Lower half of a belt drive's housing in a window robot. X across the belt, Y along it, Z up from the axles, in mm.

- Upper half meets it at Z 0: flange 40 x 141, plus a gearbox, open below, out to X 34 at Y -52.9 to -15.4. It has holes of 2.7 at (-16.5, ±22) and takes 3 mm screws at (0, ±62.5).
- Axles at Y ±39, in bushes 9 across, out to X ±13.5, with flanges 11 x 0.8 at X ±9.7 to ±10.5. At Y -39 a greased gear, 21.9 across, fills X 14.3 to 20.3.
- Belt: 16 wide, outer radius 16; wheel hubs 18.8 wide. Glass at Z -16.
- Robot floor: sponge seal against Z -1.4; opening 32 x 133 with round ends, and a bay to X 23 at Y -53.2 to -24.8. Mounting screws, 3 mm: (±16, ±66.5), (-23.2, 23).
- 2,600 Pa of vacuum below the floor; water; UL 94 V-0.
- 100,000 a year.

One moulding has to close the gearbox, hold the bushes and let the belt out. I use PC-ABS V0, which meets the flame rating if the grade is listed V-0 at 1.4 mm, the plate's thickness, or thinner; some are listed only from 1.5 mm.

A 1.4 mm plate follows the upper half's flange and presses on the sponge seal. Two pegs locate it before the screws go in. The belt leaves through an opening 21.2 mm wide, 1.2 mm clear of each hub, which leaves room for the bushes' 0.8 mm flanges. A collar with 1.9 mm walls surrounds it down to Z -9.

Half seats for the 9 mm bushes sit in blocks 31 mm wide, which pass the 32 mm floor opening.

The output gear hangs below the plate, so it gets a trough of 12 mm radius, about 1 mm clear of the teeth. This keeps grease in and water out. Its wall is 1.8 mm, so it ends at Z -13.8, 2.2 mm above the glass.

CAD program (FreeCAD, mm):

```python
"""Track base."""

import math
import FreeCAD as App
import Part
from FreeCAD import Vector

DRAFT = 0.6
CLEAR_D = 3.4
AXLE_Y = 39
BELT_R = 16
BUSH_D = 9
WELL_HALF = 10.6
WELL_R = 17.5
SEAT_END = 13.8
BASE_DEPTH = 9
PLATE_SIZE = (40, 141)
PLATE_T = 2
BASE_T = 1.4
OPENING_R = 16
SUMP_R = 12
SUMP_END = 20.8
MOUNT_Y, MOUNT_EAR = 66.5, (-23.2, 23)  # the ear holds up the middle of the floor
MOUNT_HOLES = [(sx * OPENING_R, sy * MOUNT_Y) for sx in (1, -1) for sy in (1, -1)] + [MOUNT_EAR]
CLOSE_HOLES, HOOD_PEGS = [(0, -62.5), (0, 62.5)], [(-16.5, -22), (-16.5, 22)]
GEAR_START = 14.3
MOTOR_Y = -15.3
BOX_END = 32.3
BOX_FAR = -51.2
BOX_T = 1.6

UP = Vector(0, 0, 1)


def rod(d, x0, x1, y):
    """A cylinder along the axle at y."""
    return Part.makeCylinder(d / 2, x1 - x0, Vector(x0, y, 0), Vector(1, 0, 0))


def post(d, z0, z1, at, draft=DRAFT):
    """A round boss or core, d across at z0, that narrows toward z1."""
    h = abs(z1 - z0)
    return Part.makeCone(d / 2, d / 2 - h * math.tan(math.radians(draft)), h, Vector(*at, z0), Vector(0, 0, z1 - z0))


def closed(arcs):
    """A wire of arcs, joined in turn by straight lines."""
    edges = []
    for i, arc in enumerate(arcs):
        following = arcs[(i + 1) % len(arcs)]
        edges += [arc, Part.makeLine(arc.Vertexes[-1].Point, following.Vertexes[0].Point)]
    return Part.Wire(edges)


def oblong(width, height, r, at=(0, 0), z=0):
    a, b = width / 2 - r, height / 2 - r
    centres = [(a, b), (-a, b), (-a, -b), (a, -b)]
    return closed([
        Part.makeCircle(r, Vector(at[0] + x, at[1] + y, z), UP, 90 * i, 90 * i + 90)
        for i, (x, y) in enumerate(centres)
    ])


def span(x0, x1, y0, y1, r=0.5):
    """Width, height, corner radius and centre of an oblong between limits."""
    return x1 - x0, y1 - y0, r, ((x0 + x1) / 2, (y0 + y1) / 2)


def drawn(size, z0, z1, draft=DRAFT):
    """An oblong at z0, drawn to z1 with draft."""
    width, height, r, at = size
    inset = abs(z1 - z0) * math.tan(math.radians(draft))
    end = oblong(width - 2 * inset, height - 2 * inset, r - inset, at, z1)
    return Part.makeLoft([oblong(width, height, r, at, z0), end], True, True)


def slot(length, width, at=(0, 0)):
    r = width / 2
    a = length / 2 - r
    return closed([
        Part.makeCircle(r, Vector(at[0] + a, at[1], 0), UP, -90, 90),
        Part.makeCircle(r, Vector(at[0] - a, at[1], 0), UP, 90, 270),
    ])


def track_plate():
    outlines = [
        oblong(*PLATE_SIZE, 4),
        oblong(*span(0, BOX_END + BOX_T + 0.1, BOX_FAR - BOX_T - 0.1, MOTOR_Y - 0.1, 2.5)),
        oblong(*span(0, SUMP_END + 6, BOX_FAR - 5.5, -AXLE_Y, 2.5)),
        slot(14, 7.2, (MOUNT_EAR[0] + 3.4, MOUNT_EAR[1])),
    ]
    parts = [Part.Face(w).extrude(Vector(0, 0, -BASE_T)) for w in outlines]
    plate = parts[0].multiFuse(parts[1:]).removeSplitter()
    holes = [
        Part.makeCylinder(CLEAR_D / 2, BASE_T + 2, Vector(x, y, -BASE_T - 1))
        for x, y in MOUNT_HOLES + CLOSE_HOLES
    ]
    return plate.cut(holes)


def bush_seats():
    """Four half seats; the one beside the output gear is open toward it."""
    return [
        rod(BUSH_D, -SEAT_END + 0.1, GEAR_START, -AXLE_Y),
        rod(BUSH_D, -SEAT_END + 0.1, SEAT_END - 0.1, AXLE_Y),
    ]


reach = AXLE_Y + WELL_R + 0.3

well = drawn((2 * WELL_HALF + 3.8, 2 * reach + 3.8, 3.8, (0, 0)), 0, -BASE_DEPTH)
seats = [drawn((2 * (SEAT_END + 1.7), BUSH_D + 4, 1, (0, y)), 0, -BUSH_D / 2 - 2) for y in (-AXLE_Y, AXLE_Y)]
drum = rod(2 * SUMP_R + 3.6, 0, BOX_END, -AXLE_Y)
sump = drum.common(drawn(span(SEAT_END - 1.8, SUMP_END + 1.8, -PLATE_SIZE[1] / 2, 0), 0, -BELT_R))
base = track_plate().multiFuse([well, *seats, sump]).removeSplitter()

drum = rod(2 * SUMP_R, 0, BOX_END, -AXLE_Y)
base = base.cut(drum.common(drawn(span(SEAT_END, SUMP_END, -PLATE_SIZE[1] / 2, 0), 0, -BELT_R)))
base = base.cut([drawn((2 * WELL_HALF, 2 * reach, 2, (0, 0)), 0, -BASE_DEPTH - 1), *bush_seats()])

base = base.multiFuse([post(2.6, 0, PLATE_T, at, 3) for at in HOOD_PEGS])

result = base.removeSplitter()
Part.show(result)
```
